Background: a sprung plunger ends a door's swing by catching the closer's forearm. This housing holds the plunger under a plate on the frame.

Measured from the plate's underside and its central 10.4 mm hole:
- M6 threads in the plate lie 20 mm to each side. The plate is 8 mm thick and ends 38 mm from the hole.
- The plunger's axis is 16.5 mm down. It is 18.6 mm in diameter, with a 20.3 mm skirt that must come to rest 55 mm from the hole.
- A plug, M22 x 1.5 and 11 mm long, closes the far end, 92 mm out. Its shank is plain for 1.5 mm under a 25.6 mm flange.
- The forearm passes 8.5 mm below the plate and pushes at 12 mm down, with 2.5 kN held. Harder blows occur.
- Yearly quantity: 40,000.

The forearm passes under the fixing, so the housing reaches over it with a tongue only 4.5 mm thick. That leaves 4 mm of air under the tongue, 2 mm under the thicker hood next to the barrel, and just room for countersunk heads.

The tongue is the weak section. The push acts 10 mm below its middle: 2.5 kN × 10 mm on 26 x 4.5 mm gives about 285 MPa. For harder blows the part is 42CrMo4, hardened to 32 HRC. Investment casting forms barrel, block, tongue and stud in one piece.

A 10 mm stud, 6 mm long, enters the plate's hole with 0.2 mm of play all round. The clamped screws hold the side force first; if they give that far, the stud takes it at about 32 MPa in shear.

The barrel is 26 mm outside and 20.5 mm inside. At its front an 18.8 mm lip holds the plunger's skirt. The mouth is counterbored to 22.5 mm for 2 mm, so that the plug's plain shank enters and its flange seats.

The part in CadQuery (millimetres):

```python
"""Stop housing.

The origin is on the plunger's axis, 16.5 mm straight below the plate's central hole.
z points up to the plate, and the barrel lies toward -x. PLATE_Z and STOP_Z are heights
in the whole closer; only their difference counts here.
"""

import cadquery as cq

PLATE_Z = 118.5
STOP_Z = 102
STOP_SCREW_X = 20
BARREL_D, BARREL, BLOCK, TONGUE_T, DIMPLE = 26, (-92, -50), (-63, -29.5), 4.5, (17, 0.6)
STUD_D = 10
STUD_L = 6
PLUNGER_D = 18.6
LIP = 5
BUFFER_THREAD = 22
BUFFER_PITCH = 1.5
BUFFER_PLUG_L = 11
BUFFER_RELIEF = (22.5, 2)  # the barrel's mouth clears the plain shank under the plug's flange
STOP_TOP = PLATE_Z - STOP_Z
CSK_D, M6_CLEAR = 13.44, 6.6  # ISO 10642 M6


def stop_casting():
    hood_z = PLUNGER_D / 2 + 0.7
    tongue_z = STOP_TOP - TONGUE_T
    hood_r, tongue_r = 4, 0.8
    body = (  # block and hood
        cq.Workplane("XZ")
        .moveTo(BLOCK[0], 0)
        .lineTo(BARREL[1], 0)
        .lineTo(BARREL[1], hood_z - hood_r)
        .tangentArcPoint((BARREL[1] + hood_r, hood_z), relative=False)
        .lineTo(BLOCK[1], hood_z)
        .lineTo(BLOCK[1], tongue_z - tongue_r)
        .tangentArcPoint((BLOCK[1] + tongue_r, tongue_z), relative=False)
        .lineTo(0, tongue_z)
        .lineTo(0, STOP_TOP)
        .lineTo(BLOCK[0], STOP_TOP)
        .close()
        .extrude(BARREL_D / 2, both=True)
    )
    barrel = (
        cq.Workplane("YZ", origin=(BARREL[0], 0, 0))
        .circle(BARREL_D / 2)
        .extrude(BARREL[1] - BARREL[0])
    )
    tongue = (  # tongue
        cq.Workplane("XY", origin=(0, 0, STOP_TOP))
        .slot2D(2 * STOP_SCREW_X + BARREL_D, BARREL_D)
        .extrude(-TONGUE_T)
    )
    stud = cq.Workplane("XY", origin=(0, 0, STOP_TOP)).circle(STUD_D / 2).extrude(STUD_L)
    return body.union(barrel).union(tongue).union(stud)


STOP_TAPPED, BUFFER_BORE, LIP_BORE = BUFFER_PLUG_L + 2.5, BUFFER_THREAD - BUFFER_PITCH, PLUNGER_D + 0.2

stop = stop_casting()
for diameter, depth in (
    BUFFER_RELIEF,
    (BUFFER_THREAD, STOP_TAPPED),
    (BUFFER_BORE, BARREL[1] - BARREL[0] - LIP),
    (LIP_BORE, BARREL[1] - BARREL[0] + 4.5),
):
    stop = stop.cut(cq.Workplane("YZ", origin=(BARREL[0], 0, 0)).circle(diameter / 2).extrude(depth))

# the tongue's underside, facing down
underside = cq.Workplane(cq.Plane((0, 0, STOP_TOP - TONGUE_T), (1, 0, 0), (0, 0, -1)))
stop = stop.copyWorkplane(underside).circle(DIMPLE[0] / 2).cutBlind(-DIMPLE[1])
stop = (
    stop.copyWorkplane(underside)
    .pushPoints([(-STOP_SCREW_X, 0), (STOP_SCREW_X, 0)])
    .cskHole(M6_CLEAR, CSK_D, 90)
)

result = stop
```
